Right side plate of a pallet vehicle's welded chassis, 60 a year, damp halls. Datum: x = 0 on its outer face, y from the drive axle (front negative), z from the floor.

- End walls meet it at y ±513.
- The deck lies on it at z 293.7: M5 at x -30, y ±165 and ±490.
- The load frame bolts through the deck, M10 at x -74, y ±130 and ±430, 5 kN in all.
- A 25 mm pivot pin, y -280, z 110, also held by a parallel web inside, brings 3 kN. Its keeper needs M5 at y -264 and -296, z 134.
- A 200 mm wheel, y 0, z 100, comes off outward.
- Castors at x -99, y ±475 sweep a 100 radius, up to z 100.
- Cross plates 9.53 thick join inside, undersides at z 230 (y -475), 235 (y 0), 150 (y 475).
- Cables pass at y ±365.
- Covers: M5 at y ±160 and ±480, z 182.5.
- Two 22.5 mm devices: y 200 and 275, z 245.

Deck and load frame need a seat on top, everything else a flat wall, so one S235 plate of 4.76 mm with a single bend does both. The flange is 94 wide, which leaves 20 beyond the M10 line; its 12.5 holes take weld nuts.

The laser cuts all openings. The wheel arch has a radius of 106, 6 more than the tyre, and is open to the floor so that the wheel comes straight off. From y ±430 outward the lower edge is cut away up to z 100, which leaves the castors 5 mm. Slots of 30.3 x 9.8 take tabs on the cross plates and locate them for welding.

The pin presses with 3000 / (25 x 4.76) = 25 MPa, so the plate needs no boss. Its hole is reamed after welding, in line with the one in the web.

CAD program (FreeCAD, mm):

```python
"""Right wall."""

import FreeCAD as App
import Part
from FreeCAD import Vector
from math import hypot, radians, sin, sqrt

PLATE = 4.76
HEAVY = 6.35
SLAB = 9.53
WELD_NUT_HOLE, PANEL_DEVICE_HOLE = 12.5, 22.5  # DIN 929 M10; IEC 60947-5-1
SIDES = (-1, 1)
BASE_X = 450
BASE_TOP = 300
SLOT_LOW, SLOT_TOP, SLOT_DEPTH = 165, 200, 60
SLOT_MID = (SLOT_LOW + SLOT_TOP) / 2
SIDE_COVER_SCREWS = (-480, -160, 160, 480)
DECK_T = HEAVY
FRAME_LOW = 35
FRAME_TOP = BASE_TOP - DECK_T
WALL_X = BASE_X - SLOT_DEPTH
WEB_X = 196
WALL_IN = WALL_X - PLATE
DIAGONAL = 905  # x + y of the chassis's cut-off corners, with x from the vehicle's middle
WALL_END = DIAGONAL - PLATE * sqrt(2) - WALL_IN
TAB = 30
TAB_PLAY = 0.3
DECK_SCREWS = [(s * 360, y) for s in SIDES for y in (-490, -165, 165, 490)]
WALL_PORT_Y = 365
WALL_PORT_Z = 245
WALL_PORT = (60, 44, 15)
ISOLATOR_Y = 200
CHARGE_SOCKET_Y = 275
SERVICE_Z = 245
WHEEL_R = 100
ARCH_R = WHEEL_R + 6
PIVOT_Y, PIVOT_Z, PIVOT_D, BOGIE_SWING = -280, 110, 25, 3
BOGIE_X = (WEB_X + WALL_IN) / 2
ARM_TOP = 200
KEEPER_SCREWS = ((-16, 24), (16, 24))
CASTOR_Y = 475
CASTOR_H = 150
CASTOR_R = 50
CASTOR_TRAIL = 45
CASTOR_OUT = 31
CASTOR_SWEEP, SWEEP_TOP = hypot(CASTOR_TRAIL + CASTOR_R, CASTOR_OUT), 100  # radius and height of the room in which a castor swivels
BUFFER_H = 20
STOPS = [(y, ARM_TOP + BUFFER_H + abs(y - PIVOT_Y) * sin(radians(BOGIE_SWING))) for y in (-CASTOR_Y, 0)]  # y and underside of the two upper cross plates
NECK_SCREW_X, NECK_SCREW_Y = 316, (-430, -130, 130, 430)


def folded(low, top, end, t, r):
    """Section of a bent sheet in the xz plane: up the outside at x = 0, then along the top to x = end; r is the inside radius."""
    outer = r + t
    x, z = -outer, top - outer  # centre of the bend
    k = sqrt(0.5)
    a, b = Vector(0, 0, low), Vector(0, 0, z)
    c, d = Vector(x, 0, top), Vector(end, 0, top)
    e, f = Vector(end, 0, top - t), Vector(x, 0, top - t)
    g, h = Vector(-t, 0, z), Vector(-t, 0, low)
    return Part.Face(Part.Wire([
        Part.LineSegment(a, b).toShape(),
        Part.Arc(b, Vector(x + outer * k, 0, z + outer * k), c).toShape(),
        Part.LineSegment(c, d).toShape(),
        Part.LineSegment(d, e).toShape(),
        Part.LineSegment(e, f).toShape(),
        Part.Arc(f, Vector(x + r * k, 0, z + r * k), g).toShape(),
        Part.LineSegment(g, h).toShape(),
        Part.LineSegment(h, a).toShape(),
    ]))


def rect(y0, y1, z0, z1, r=0):
    """Block as deep as the plate, with its corners rounded to r."""
    box = Part.makeBox(PLATE, abs(y1 - y0), abs(z1 - z0), Vector(-PLATE, min(y0, y1), min(z0, z1)))
    if r:
        box = box.makeFillet(r, [e for e in box.Edges if e.BoundBox.XLength > PLATE / 2])
    return box


def window(y, z, dy, dz, r=0):
    return rect(y - dy / 2, y + dy / 2, z - dz / 2, z + dz / 2, r)


def arch():
    a, b = Vector(0, -ARCH_R, 0), Vector(0, -ARCH_R, WHEEL_R)
    c, d = Vector(0, ARCH_R, WHEEL_R), Vector(0, ARCH_R, 0)
    profile = Part.Wire([
        Part.LineSegment(a, b).toShape(),
        Part.Arc(b, Vector(0, 0, WHEEL_R + ARCH_R), c).toShape(),
        Part.LineSegment(c, d).toShape(),
        Part.LineSegment(d, a).toShape(),
    ])
    return Part.Face(profile).extrude(Vector(-PLATE, 0, 0))


def side_holes(spots, d):
    """Holes at (y, z) that go in from the outside of the wall."""
    return [Part.makeCylinder(d / 2, PLATE, Vector(0, y, z), Vector(-1, 0, 0)) for y, z in spots]


def top_holes(spots, d):
    """Holes at (x, y) that go down from the top of the flange."""
    return [Part.makeCylinder(d / 2, PLATE, Vector(x, y, FRAME_TOP), Vector(0, 0, -1)) for x, y in spots]


TIE_SLOTS = [(y, z + SLAB / 2) for y, z in (*STOPS, (CASTOR_Y, CASTOR_H))]
SERVICE_SPOTS = [(y, SERVICE_Z) for y in (ISOLATOR_Y, CHARGE_SOCKET_Y)]
SWEEP_NOTCH = sqrt((CASTOR_SWEEP + 5) ** 2 - (WALL_IN - BOGIE_X) ** 2)  # half the length that a swivelling castor takes of a wall


def side_wall():
    section = folded(FRAME_LOW, FRAME_TOP, -94, PLATE, PLATE)
    section.translate(Vector(0, -WALL_END, 0))
    wall = section.extrude(Vector(0, 2 * WALL_END, 0))
    cuts = [arch()]  # the wheel comes off through this arch
    for s in SIDES:
        cuts.append(rect(s * 135, s * 235, 60, 155, 20))
        cuts.append(window(s * WALL_PORT_Y, 107, 70, 95, 20))
        cuts.append(window(s * WALL_PORT_Y, WALL_PORT_Z, *WALL_PORT))
        cuts.append(rect(s * (CASTOR_Y - SWEEP_NOTCH), s * (WALL_END + 30), 0, SWEEP_TOP, 15))
    for y, z in TIE_SLOTS:
        cuts.append(window(y, z, TAB + TAB_PLAY, SLAB + TAB_PLAY))
    cuts += side_holes([(PIVOT_Y, PIVOT_Z)], PIVOT_D)
    cuts += side_holes([(PIVOT_Y + y, PIVOT_Z + z) for y, z in KEEPER_SCREWS], 5)
    cuts += side_holes([(y, SLOT_MID) for y in SIDE_COVER_SCREWS], 5)
    cuts += top_holes([(x - WALL_X, y) for x, y in DECK_SCREWS if x > 0], 5)
    cuts += top_holes([(NECK_SCREW_X - WALL_X, y) for y in NECK_SCREW_Y], WELD_NUT_HOLE)
    return wall.cut(cuts)


def make_right_wall():
    return side_wall().cut(side_holes(SERVICE_SPOTS, PANEL_DEVICE_HOLE)).removeSplitter()


result = make_right_wall()
Part.show(result)
```
